The scrubber's service door is held shut by magnets. At its upper front corner the magnet needs something to hold on to, and the same thing stops the door when it's slammed.

Take the underside of the 5 mm steel tray above the door as datum. The door's magnet is 15 mm across, with its centre 31 mm below that face. With the door shut, the magnet's face leans 3° from upright, with its upper edge inward, and stands about 7 mm outside the tray's edge. Seen from above, it's turned 7° to that edge, with its front end nearer. The tray is flat and clear for at least 40 mm inward from there.

A careless push on the door can put 200 N on this point. It's damp inside, but not sprayed. One per machine, so 300 a year.

The magnet only holds on to iron, so stainless 304 is out. A small angle in S235 does it, bent from 30 × 3 flat bar. There's nothing to cut but the length, and it has no holes: the foot is there to be welded to the tray.

The leg hangs 48 mm down. The magnet covers 23.5 to 38.5 mm, so all of it faces flat steel, with nearly 10 mm to spare for a door that sits a little low. The leg is upright and the magnet leans 3°, so it touches along its upper edge, and its lower edge stands 15 mm × sin 3° = 0.8 mm off. That costs some of its pull, so the bend should be opened from the 90° drawn here to 93°, which lays the leg flat against the magnet. The foot must then sit 23.5 mm × tan 3° = 1.2 mm further in, so that the door still shuts in the same place. The bar's 30 mm is twice the magnet's width, which allows 7.5 mm to either side.

The foot is 30 mm long. In the middle of its width, the outer 7 mm stand beyond the tray's edge, and the other 23 mm lie under it. It's welded on turned by 7° to that edge, so that the leg faces the magnet.

A slam bends the leg with 200 N × 31 mm = 6.2 N m. The section modulus is 30 × 3² / 6 = 45 mm³, so the stress is 138 MPa, which S235 bears without staying bent.

The part in build123d (millimetres):

```python
"""Short bracket, drawn upside down: z = 0 is the foot's face against the tray's underside, and the leg, which hangs in the machine, points up.
The leg's outer face, which the magnet meets, is x = 0."""

from build123d import *

Z = Vector(0, 0, 1)
BRACKET_T = 3


def rounded(corners):
    """A face through corners (u, v) or (u, v, radius)."""
    face = Face(Wire.make_polygon([c[:2] for c in corners]))
    for u, v, radius in (c for c in corners if len(c) == 3):
        face = face.fillet_2d(radius, [face.vertices().sort_by_distance((u, v, 0))[0]])
    return face if face.normal_at().Z > 0 else -face


def bores(holes):
    """Holes (place, diameter, depth) that go down each place's z."""
    return [place * Solid.make_cylinder(d / 2, depth + 2, Plane.XY.offset(-depth)) for place, d, depth in holes]


def strip(line, thickness, radius):
    """The section of a sheet folded along a centre line."""
    ways = [(Vector(b) - Vector(a)).normalized() for a, b in zip(line, line[1:])]
    lefts = [Z.cross(way) * thickness / 2 for way in ways]

    def edge(side):
        bends = [(*tuple(Vector(p) + (m + n) * side / (1 + u.dot(v)))[:2], radius + thickness * (side * u.cross(v).Z < 0)) for p, m, n, u, v in zip(line[1:], lefts, lefts[1:], ways, ways[1:])]
        return [tuple(Vector(line[0]) + lefts[0] * side)[:2], *bends, tuple(Vector(line[-1]) + lefts[-1] * side)[:2]]

    return rounded(edge(1) + edge(-1)[::-1])


foot = 30
leg = 48
holes = ()
width = 30
thickness = BRACKET_T

with BuildPart() as bracket:
    with BuildSketch(Plane.XZ):
        add(strip([(-foot, thickness / 2), (-thickness / 2, thickness / 2), (-thickness / 2, leg)], thickness, thickness))
    extrude(amount=width / 2, both=True)
    if holes:
        add(bores(holes), mode=Mode.SUBTRACT)

result = bracket.part
```
